This part joins a drone's arm tube to its folding joint; 6,000 a year. Datum: the pivot axis, with the arm raised 5° above level.
- Pivot pin 3.95 mm, between two fixed cheeks that reach from 8.5 to 13.5 mm each side of the middle. A wave washer needs 0.6 mm on each side.
- The cheeks' end faces, square to the raised arm and 5.5 mm outboard of the pivot, stop the arm. They are flat from about the pivot's height to 13 mm above it, and round away below.
- The tube is 20 mm outside, its axis 3 mm above the pivot. It must come out with hand tools.
- A 5 mm lock bar lies 11 mm inboard and 6.5 mm above the pivot, measured level. A spring drives it outboard with 8 N; it can go 2 mm further out and 4 mm back. It must take up all play, and a rising arm must push it aside.
- Three 3 mm leads pass from the tube to the inboard side.
- Thrust: 25 N upward, 323 mm out. The arm folds down by 100°.

Thrust makes 25 x 0.323 = 8.1 N m, which the stop and the pin take as a couple. The higher the stop bears, the lower the pin's load. So the collar's face is relieved by 0.3 mm from 2 mm below the pivot to 8 mm above it, and it bears only above that.

Most of the shape is round, so it is turned from 6061 bar, then milled. The barrel is 22.5 mm outside, with a 20.1 mm seat 28 mm deep. A slit lug underneath closes it on the tube with two M2.5 screws.

Two ears, 3.2 mm thick and 9.4 mm apart, reach inboard. Each has a 7° jaw under the lock bar: the spring drives the bar up it until the collar is tight, and the last 2 mm of travel take up 0.25 mm of wear. A curved ramp below the jaw pushes the bar back as the arm rises.

The leads leave through an 18 x 8.4 mm slot in the collar and pass under the pin. Each flank also has a long slot.

CAD program (build123d, mm):

```python
"""Arm socket. From the pivot axis, x runs outward along the raised arm and z square to it, so this frame is tilted 5 degrees from level.
The places of the lock bar and the jaw are given level; ear_outline turns them into this frame."""

from math import atan2, cos, degrees, radians, tan
from build123d import *

M2, M25, M3 = 2, 2.5, 3
CLEAR = {M2: 2.2, M25: 2.7, M3: 3.2}
SLOT_W = 3
DIHEDRAL = 5
CHEEK_T = 5
CHEEK_Y = 11
CHEEK_IN = CHEEK_Y - CHEEK_T / 2
NOSE_X = 5.5
PIVOT_D = 4
WASHER_ROOM = 0.6
BAR_X = -11
BAR_Z = 6.5
BAR_D = 5
WEDGE, JAW_TIP, JAW_BACK, RAMP_END = 7, -13, -6, -2  # the wedge locks itself
ARM_D, TUBE_WALL, AXIS_UP = 20, 1, 3
SEAT_PLAY = 0.1
COLLAR_D, COLLAR_END, BARREL_D, SOCKET_END, SEAT_X = 25, 9, 22.5, 37.5, 9.5
COLLAR_EDGE, MOUTH_EDGE = 0.6, 0.4
EAR_OUT = CHEEK_IN - WASHER_ROOM
EAR_GAP = 9.4
EAR_TOP = 12.5
EAR_UNDER = 5.5
STOP_RELIEF, STOP_RELIEF_Z, STOP_RELIEF_R = 0.3, (-2, 8), 3  # the collar bears on the cheeks only above this, far from the pivot
LEAD_SLOT, LEAD_EDGE = (ARM_D - 2 * TUBE_WALL, 8.4), 0.3  # three 3 mm motor leads pass under the pivot, inside the fold and clear of the lock
LUG_LONG, LUG_W, LUG_R, LUG_FILLET = 11, 8, 17, 1.5
PINCH_X, PINCH_DOWN = (29.25, 34.75), 14.2
SLIT_W, SLIT_X, SLIT_SAW = 1, 26, 32  # the saw's centre stops at SLIT_X
SLIT_DOWN = SLIT_SAW / 2 + 8
FLANK_SLOT = (12.5, 31.5)
SIDES = (-1, 1)


def slot(start, end, wide):
    """A round-ended slot, from tip to tip."""
    start, end = Vector(start), Vector(end)
    with BuildSketch(mode=Mode.PRIVATE) as sketch:
        with Locations((start + end) / 2):
            SlotOverall((end - start).length, wide, rotation=degrees(atan2(end.Y - start.Y, end.X - start.X)))
    return sketch.sketch


def ear_outline():
    """With the arm on its stop, the jaw touches the lock bar and rises ahead of it as a wedge; the ramp pushes the bar back as the arm comes up."""
    def on_wedge(x):
        z = BAR_Z - BAR_D / 2 / cos(radians(WEDGE)) + (x - BAR_X) * tan(radians(WEDGE))
        return tuple(Vector(x, z).rotate(Axis.Z, -DIHEDRAL))[:2]

    tip, throat = on_wedge(JAW_TIP), on_wedge(JAW_BACK)
    with BuildSketch(mode=Mode.PRIVATE) as sketch:
        with BuildLine():
            Polyline(tip, throat, (throat[0], EAR_TOP), (NOSE_X, EAR_TOP), (NOSE_X, -EAR_UNDER), (RAMP_END, -EAR_UNDER))
            TangentArc((RAMP_END, -EAR_UNDER), tip, tangent=(-1, 0))
        make_face()
        for corner, radius in ((tip, 0.5), (throat, 2.6), ((throat[0], EAR_TOP), 2)):
            fillet(sketch.vertices().sort_by_distance(corner)[0], radius)
    return sketch.sketch


def lug_outline():
    """Barrel and clamping lug, seen from the mouth."""
    with BuildSketch(mode=Mode.PRIVATE) as sketch:
        Rectangle(LUG_W, LUG_R, align=(Align.CENTER, Align.MAX))
        Circle(LUG_R, mode=Mode.INTERSECT)
        Circle(BARREL_D / 2)
        fillet(sketch.vertices().filter_by(lambda v: -BARREL_D / 2 < v.Y < -1 and abs(abs(v.X) - LUG_W / 2) < 0.01), LUG_FILLET)
    return sketch.sketch


def lead_slot(wider=0):
    """The way of the motor leads through the collar, seen along the arm."""
    long, wide = LEAD_SLOT
    return slot((0, AXIS_UP - long / 2 - wider), (0, AXIS_UP + long / 2 + wider), wide + 2 * wider)


axis = Axis((0, 0, AXIS_UP), (1, 0, 0))
seat_r = (ARM_D + SEAT_PLAY) / 2  # takes a 20 mm carbon tube
with BuildPart() as part:
    with BuildSketch(Plane.XY.offset(AXIS_UP)):
        Polygon((NOSE_X, 0), (SOCKET_END - LUG_LONG, 0), (SOCKET_END - LUG_LONG, BARREL_D / 2), (COLLAR_END, BARREL_D / 2),
                (COLLAR_END, COLLAR_D / 2 - COLLAR_EDGE), (COLLAR_END - COLLAR_EDGE, COLLAR_D / 2), (NOSE_X, COLLAR_D / 2), align=None)
    revolve(axis=axis)
    with BuildSketch(Plane.YZ.offset(SOCKET_END - LUG_LONG)):
        with Locations((0, AXIS_UP)):
            add(lug_outline())
    extrude(amount=LUG_LONG)
    with BuildSketch(Plane.XZ.offset(EAR_GAP / 2), Plane.XZ.offset(-EAR_OUT)):
        add(ear_outline())
    extrude(amount=EAR_OUT - EAR_GAP / 2, dir=(0, -1, 0))
    with BuildSketch(Plane.XY.offset(AXIS_UP)):
        Polygon((SEAT_X, 0), (SOCKET_END, 0), (SOCKET_END, seat_r + MOUTH_EDGE), (SOCKET_END - MOUTH_EDGE, seat_r), (SEAT_X, seat_r), align=None)
    revolve(axis=axis, mode=Mode.SUBTRACT)
    back = Plane.YZ.offset(NOSE_X)
    with BuildSketch(back):
        add(lead_slot())
    extrude(amount=SEAT_X - NOSE_X, mode=Mode.SUBTRACT)
    with BuildSketch(back):
        add(lead_slot(LEAD_EDGE))
    extrude(amount=LEAD_EDGE, taper=45, mode=Mode.SUBTRACT)
    with BuildSketch(back):
        low, high = STOP_RELIEF_Z
        with Locations([(side * (EAR_OUT + COLLAR_D / 2), (low + high) / 2) for side in SIDES]):
            RectangleRounded(COLLAR_D, high - low, STOP_RELIEF_R)
    extrude(amount=STOP_RELIEF, mode=Mode.SUBTRACT)
    with BuildSketch(Plane.XZ):
        Circle(PIVOT_D / 2)
        add(slot((FLANK_SLOT[0], AXIS_UP), (FLANK_SLOT[1], AXIS_UP), SLOT_W))
    extrude(amount=COLLAR_D, both=True, mode=Mode.SUBTRACT)
    with BuildSketch(Plane.XZ):
        add(slot((SLIT_X - SLIT_SAW / 2, AXIS_UP - SLIT_DOWN), (SOCKET_END + SLIT_SAW, AXIS_UP - SLIT_DOWN), SLIT_SAW))
    extrude(amount=SLIT_W / 2, both=True, mode=Mode.SUBTRACT)
    for hole, way in ((CLEAR[M25], 1), (M25, -1)):
        with BuildSketch(Plane.XZ):
            with Locations([(x, AXIS_UP - PINCH_DOWN) for x in PINCH_X]):
                Circle(hole / 2)
        extrude(amount=way * LUG_W, mode=Mode.SUBTRACT)

result = part.part
```
